This gear turns the head of a small robot. Heights are measured down from the neck plate's lower face, on the turn axis.

- Stem: 19.94 mm with two flats, 18 across. The lower bearing's inner ring, 23.8 outside, ends at 0; a circlip lies at 12.
- Two nylon pinions, module 1, 18 teeth, stand opposite each other 36.1 mm from the axis, between 5.5 and 13 down. One drives and one turns the angle sensor. They are pushed up into mesh blind as the gear cover closes.
- The plate has two stop lugs, 5 deep, between radii 19.5 and 22.5. Each spans 32°, centred 82° from the rear.

The head must stop at 50° each way. The drive pinion gives at most 0.15 N m; a child can twist the head into a stop with 2.7 N m. It should run quietly without service. 10,000 a year.

The centre distance decides the teeth: with module 1 and 18 on the pinion, 54 fit at 36 mm and leave 0.1 for play. Acetal runs quietly and wears little against nylon. Moulding gives teeth, flats and stop in one shot.

The drive puts 0.15 / 0.009 = 17 N on a tooth. Over 5 mm of full width that is about 8 MPa, so a 6 mm face is enough. The teeth's lower ends are chamfered, so the pinions find their gaps as the cover closes.

A hub, 23.6 mm across, fills the 12 mm between bearing ring and circlip and touches only the inner ring. 

On top stand two lugs of 32°, one at the rear and one at the front. The rear one meets the plate's two after 82 − 32 = 50°. There 2.7 N m makes 130 N at 21 mm, about 4 MPa in shear.

The two like flats also let the gear onto the stem half a turn round. A single lug would then point forward, and the head would stop only after 180 − 82 − 32 = 66°, which is 16° too far. With two lugs half a turn apart, one always stands at the rear, so the head stops at 50° either way round. The front one is then still 16° from the plate's.

Below, the wheel is cored out to a 2.5 mm web, to keep the wall even.

The model, in CadQuery:

```python
"""Turn gear. z points up the turn axis, and the neck plate's lower face lies at z = -103; the rear is toward +y."""

import math
import cadquery as cq

DRAFT = 1
FINE_DRAFT = 0.6
PLATE_Z = -103
TURN_BEARING = (20, 32, 7)
STEM_D = 19.94  # it slides into its bearings by hand, also when the nylon has swollen
STEM_FLATS = 18
MODULE = 1
GEAR_TEETH = 54
BACKLASH = 0.15
GEAR_Z, GEAR_WIDTH = -115, 6
TOOTH_LEAD_IN = 1
LOCATING_PLAY = 0.05
STOP_RADII = (19.5, 22.5)
STOP_ARC = 32


def tan(angle):
    return math.tan(math.radians(angle))


def polar(radius, angle):
    return radius * math.cos(math.radians(angle)), radius * math.sin(math.radians(angle))


def rod(z, d, length, draft):
    """A round bar that starts at z with diameter d, runs downward and widens by its draft."""
    return cq.Workplane(obj=cq.Solid.makeCone(d / 2, d / 2 + length * tan(draft), length, cq.Vector(0, 0, z), cq.Vector(0, 0, -1)))


def turned(profile, arc=360):
    """A profile of radii and heights, revolved about z."""
    return cq.Workplane("XZ").polyline(profile).close().revolve(arc, (0, 0, 0), (0, 1, 0))


def gear_outline(teeth, module=MODULE, pressure=20):
    """Involute teeth, with one of them on the x axis."""
    pitch = module * teeth / 2
    base, root, tip = pitch * math.cos(math.radians(pressure)), pitch - 1.25 * module, pitch + module

    def half_angle(radius):
        roll = math.acos(base / radius)
        return math.degrees((math.pi * module - BACKLASH) / (4 * pitch) + tan(pressure) - math.radians(pressure) - math.tan(roll) + roll)

    radii = (root, (root + tip) / 2, tip)
    outline = cq.Workplane("XY", origin=(0, 0, GEAR_Z))
    for k in range(teeth):
        up, down = [[polar(r, 360 * k / teeth + side * half_angle(r)) for r in radii] for side in (-1, 1)]
        outline = outline.lineTo(*up[0]) if k else outline.moveTo(*up[0])
        outline = outline.threePointArc(up[1], up[2]).lineTo(*down[2]).threePointArc(down[1], down[0])
    return outline.close()


def groove(inner, outer, floor, way):
    """A ring-shaped pocket that cores out a wheel."""
    return turned([(inner, floor), (outer, floor), (outer + 0.3, floor + 10 * way), (inner - 0.3, floor + 10 * way)])


def tooth_lead_in(teeth, end, way):
    """What is taken off the ends of the teeth, so that a pinion finds the gear's gaps when the cover is closed."""
    tip = MODULE * (teeth / 2 + 1)
    return turned([(tip - 2 * MODULE, end), (tip + 2 * MODULE, end), (tip + 2 * MODULE, end + 2 * way * TOOTH_LEAD_IN)])


def stop_lug(middle, root, height):
    """A lug round the turn axis, with square ends."""
    (inner, outer), lean = STOP_RADII, abs(height) * tan(DRAFT)
    section = [(inner, root), (outer, root), (outer - lean, root + height), (inner + lean, root + height)]
    return turned(section, STOP_ARC).rotate((0, 0, 0), (0, 0, 1), middle - STOP_ARC / 2)


def stem_bore():
    """The hole for the stem and its two flats."""
    radius, flat = (STEM_D + LOCATING_PLAY) / 2, (STEM_FLATS + 0.06) / 2
    corner = math.sqrt(radius**2 - flat**2)
    return (
        cq.Workplane("XY", origin=(0, 0, GEAR_Z))
        .moveTo(flat, -corner)
        .lineTo(flat, corner)
        .threePointArc((0, radius), (-flat, corner))
        .lineTo(-flat, -corner)
        .threePointArc((0, -radius), (flat, -corner))
        .close()
        .extrude(PLATE_Z - GEAR_Z, taper=-FINE_DRAFT)
    )


stem, top = TURN_BEARING[0] / 2, GEAR_Z + GEAR_WIDTH
gear = (
    gear_outline(GEAR_TEETH)
    .extrude(GEAR_WIDTH)
    .union(rod(PLATE_Z, 2 * stem + 3.6, PLATE_Z - top + 1, DRAFT))
    .cut(groove(stem + 2.6, MODULE * GEAR_TEETH / 2 - 3.5, top - 2.5, -1))
    .cut(tooth_lead_in(GEAR_TEETH, GEAR_Z, 1))
)
# Two lugs, as the stem's flats also let the gear on half a turn round
for middle in (90, 270):
    gear = gear.union(stop_lug(middle, top, PLATE_Z - top - 1))
gear = gear.cut(stem_bore()).cut(rod(PLATE_Z, 2 * stem + 1, 1.6, -45))

result = gear
```
